- Bar that joins an exoskeleton's thigh to its knee drive and sets the thigh length L from 410 to 490 mm, in steps of 10.
- Datum: knee axis, y up the thigh, x rearward.
- Knee end: bolts to a hub with a 30 spigot and twelve M4 screws on a 76 circle. A light round cover takes two M3 at x = ±24.
- An 8 mm stop pin on the shank circles the axis at radius 54, straight below it with the knee straight. It must be stopped at -2° and 110° of bend.
- Thigh end: slides in a channel 44.2 wide and 88 long, centred at y = L - 275. Two M6 screws cross it 30 mm above and below that point, and a 5 mm index pin at x = 13 level with it.
- Clamped thickness: 10.
- Load: 110 N m in its plane, 62 N m sideways.
- 40 a year.

At the longest setting part of the slotted bar stands free below the channel, and that section decides the material. Of its 44 mm, the slot and an index hole leave 29.9. Sideways, 62 N m on 29.9 × 10² / 6 = 498 mm³ gives 124 MPa. The 110 N m in its plane adds about 44 at the edge beside the index holes. 7075 bears that about three times over.

One milled plate, 10 thick, has a disc of radius 63 at the knee and a 44 mm bar that ends at y = 259. Fillets of 30 lead one into the other.

- A 9 mm slot runs from y = 105 to 245 between end centres, so both screws pass at every length.
- Nine reamed holes of 5.1 give the nine settings.
- The curved slot, also 9 wide, has its ends placed so that the pin lands at -2° and 110°.

Four windows inside the bolt circle and one near the rim save mass. Natural anodising slows the wear of sliding.

CAD program (CadQuery, mm):

```python
"""Thigh slider."""

import math
import cadquery as cq

CLEAR = {3: 3.4, 4: 4.5, 5: 5.5, 6: 6.6}
EDGE_BREAK = 0.3


def polar(r, angle, about=(0, 0)):
    return (about[0] + r * math.cos(math.radians(angle)), about[1] + r * math.sin(math.radians(angle)))


def circle_of(d, count, first=0, about=(0, 0)):
    return [polar(d / 2, first + 360 * k / count, about) for k in range(count)]


def both(*spots):
    return [(way * x, y) for x, y in spots for way in (1, -1)]


OUTPUT_SCREWS = circle_of(76, 12, 15)
SPIGOT_D = 30
ARM_T = 10
DISC_R = 63
STOP_R = 54
STOP_D = 8
STOP_SLOT = 9
STOP_MARGIN, STRAIGHT_MARGIN = 5, 2  # degrees from the controller's limits to the stops; the second at the straight knee
KNEE_RANGE = (0, 105)
DISC_WINDOW = (25.5, 13, 36)
RIM_WINDOW = 10
KNEE_WINDOW = (145, 98)
SLIDE_W = 44
SLIDE_SLOT = 9
THIGH_SPAN = (410, 490)
SET_STEP = 10
CLAMP_Y = -275
CLAMP_PITCH = 60
INDEX_X = 13
INDEX_D = 5
INDEX_HOLE = INDEX_D + 0.1
CLAMP_SCREWS = [(0, CLAMP_Y + way * CLAMP_PITCH / 2) for way in (1, -1)]
INNER_COVER_SCREWS = both((24, 0))
MIDDLE = [(0, 0)]


def bore(plate, d, at=MIDDLE):
    return plate.cut(cq.Workplane("XY").pushPoints(at).circle(d / 2).extrude(ARM_T))


def curved_slot(plate, r, width, start, angle):
    end, middle = start + angle, start + angle / 2
    inner, outer = r - width / 2, r + width / 2
    slot = (
        cq.Workplane("XY")
        .moveTo(*polar(outer, start))
        .threePointArc(polar(outer, middle), polar(outer, end))
        .threePointArc(polar(width / 2, end + 90, polar(r, end)), polar(inner, end))
        .threePointArc(polar(inner, middle), polar(inner, start))
        .threePointArc(polar(width / 2, start - 90, polar(r, start)), polar(outer, start))
        .close()
        .extrude(ARM_T)
    )
    return plate.cut(slot)


def output_disc(plate, low, high, window):
    """Seat on the output hub, the slot whose ends stop the joint at these angles, and windows where no load passes."""
    slack, (r, width, angle) = math.degrees((STOP_SLOT - STOP_D) / 2 / STOP_R), DISC_WINDOW
    plate = curved_slot(plate, STOP_R, STOP_SLOT, 270 + low + slack, high - low - 2 * slack)
    plate = curved_slot(plate, STOP_R, RIM_WINDOW, *window)
    for middle in range(45, 360, 90):
        plate = curved_slot(plate, r, width, middle - angle / 2, angle)
    plate = bore(plate, SPIGOT_D)
    plate = bore(plate, CLEAR[4], OUTPUT_SCREWS)
    return bore(plate, 3, INNER_COVER_SCREWS)


def slide_end(span):
    return span[1] + CLAMP_SCREWS[0][1] + 14


def length_setting(plate, span):
    """The slot for the clamp screws, and an index hole for each length."""
    slot = (
        cq.Workplane("XY")
        .center(0, sum(span) / 2 + CLAMP_Y)
        .slot2D(span[1] - span[0] + CLAMP_PITCH + SLIDE_SLOT, SLIDE_SLOT, 90)
        .extrude(ARM_T)
    )
    return bore(plate.cut(slot), INDEX_HOLE, [(INDEX_X, length + CLAMP_Y) for length in range(span[0], span[1] + 1, SET_STEP)])


def outline(top, neck_r, corner_r):
    """The disc and the slide, with rounded neck and end corners."""
    side = SLIDE_W / 2
    neck_x = side + neck_r
    neck_y = math.sqrt((DISC_R + neck_r) ** 2 - neck_x**2)
    lean = math.degrees(math.atan2(neck_y, neck_x))
    rim_x, rim_y = polar(DISC_R, lean)
    mid_x, mid_y = polar(neck_r, 180 + lean / 2, (neck_x, neck_y))
    end_x, end_y = side - corner_r, top - corner_r
    return (
        cq.Workplane("XY")
        .moveTo(side, neck_y)
        .lineTo(side, end_y)
        .threePointArc(polar(corner_r, 45, (end_x, end_y)), (end_x, top))
        .lineTo(-end_x, top)
        .threePointArc(polar(corner_r, 135, (-end_x, end_y)), (-side, end_y))
        .lineTo(-side, neck_y)
        .threePointArc((-mid_x, mid_y), (-rim_x, rim_y))
        .threePointArc((0, -DISC_R), (rim_x, rim_y))
        .threePointArc((mid_x, mid_y), (side, neck_y))
        .close()
    )


top = slide_end(THIGH_SPAN)
slider = outline(top, 30, 8).extrude(ARM_T)
slider = output_disc(slider, KNEE_RANGE[0] - STRAIGHT_MARGIN, KNEE_RANGE[1] + STOP_MARGIN, KNEE_WINDOW)
slider = length_setting(slider, THIGH_SPAN)
slider = slider.edges("%CIRCLE").filter(lambda e: abs(2 * e.radius() - SPIGOT_D) < 0.01).chamfer(EDGE_BREAK)

result = slider
```
